A small seal closes the joint between a syringe's removable needle and its glass barrel, against 69 bar of water, acetone or hexane at up to 115 °C. Take the needle's tail end as zero. The glass has a 118° conical seat, 2.39 mm wide at 0.35 mm in front of zero and narrowing to a 0.728 mm bore at 0.15 mm behind it. The needle is 0.71 mm across, tapering to 0.6 mm over its last 0.15 mm. Around the seal is a 2.5 mm steel socket. A steel hub pushes from the front with at least 120 N; its face is 1.2 mm in front of zero and has a pocket 1.5 mm across and 1.5 mm deep. The seal must leave the socket with the needle, and almost no sample may lodge beside it. Yearly need: 10,000.

PTFE stands all three liquids and yields to fill a joint. Turning and drilling it from rod in one set-up keeps the cone true to the hole.

The rear is a 118° cone ending in a flat 1.36 mm across, level with the needle's tail. As turned, the cone overlaps the glass seat by 0.04 mm along the axis, and the hub's push squeezes that out. The rim is 2.48 mm, so it slides into the socket and then fills it. Confined there, 120 N over 4.5 mm² makes 27 MPa, nearly four times the sample's pressure.

A stub 1.55 mm across and 1.4 mm long is pressed into the hub's 1.5 mm pocket, and the 0.7 mm hole is tight on the tube. Together they grip about 12 mm², against about 7 mm² in the socket, so the ferrule should come out with the needle.

The part in build123d (millimetres):

```python
"""Ferrule."""

from math import pi, radians, sqrt, tan
from build123d import *

CAPACITY = 25
STROKE = 60
BORE = round(2 * sqrt(CAPACITY / STROKE / pi), 3)  # of the glass barrel, which holds 25 µL over a stroke of 60 mm
SEAT_END, SEAT_ANGLE = 0.15, 118  # the ferrule's coned seat meets the bore behind the needle's tail
SEAT_SLOPE = tan(radians(SEAT_ANGLE / 2))
SOCKET_D = 2.5
HUB_REAR = -1.2
POCKET_D, POCKET_L = 1.5, 1.5  # holds the ferrule, which so comes out with the needle
FERRULE_D, FERRULE_BORE = SOCKET_D - 0.02, 0.7
STUB_D, STUB_L = POCKET_D + 0.05, POCKET_L - 0.1  # pressed in, it closes on the tube and fills the pocket
FERRULE_SQUEEZE = 0.04  # drawn unsqueezed, this far into the seat; squeezed, it fills the socket
CONE_END = SEAT_END + FERRULE_SQUEEZE
CONE_D, CONE_L = BORE + 2 * CONE_END * SEAT_SLOPE, (FERRULE_D - BORE) / 2 / SEAT_SLOPE - CONE_END


def turned(*outline):
    """Revolves an outline of (radius, z) about the axis."""
    with BuildPart() as body:
        with BuildSketch(Plane.XZ):
            Polygon(*outline, align=None)
        revolve(axis=Axis.Z)
    return body.part


front = HUB_REAR - STUB_L
with BuildPart() as ferrule:
    add(turned((FERRULE_BORE / 2, front), (STUB_D / 2, front), (STUB_D / 2, HUB_REAR), (FERRULE_D / 2, HUB_REAR),
               (FERRULE_D / 2, -CONE_L), (CONE_D / 2, 0), (FERRULE_BORE / 2, 0)))

result = ferrule.part
```
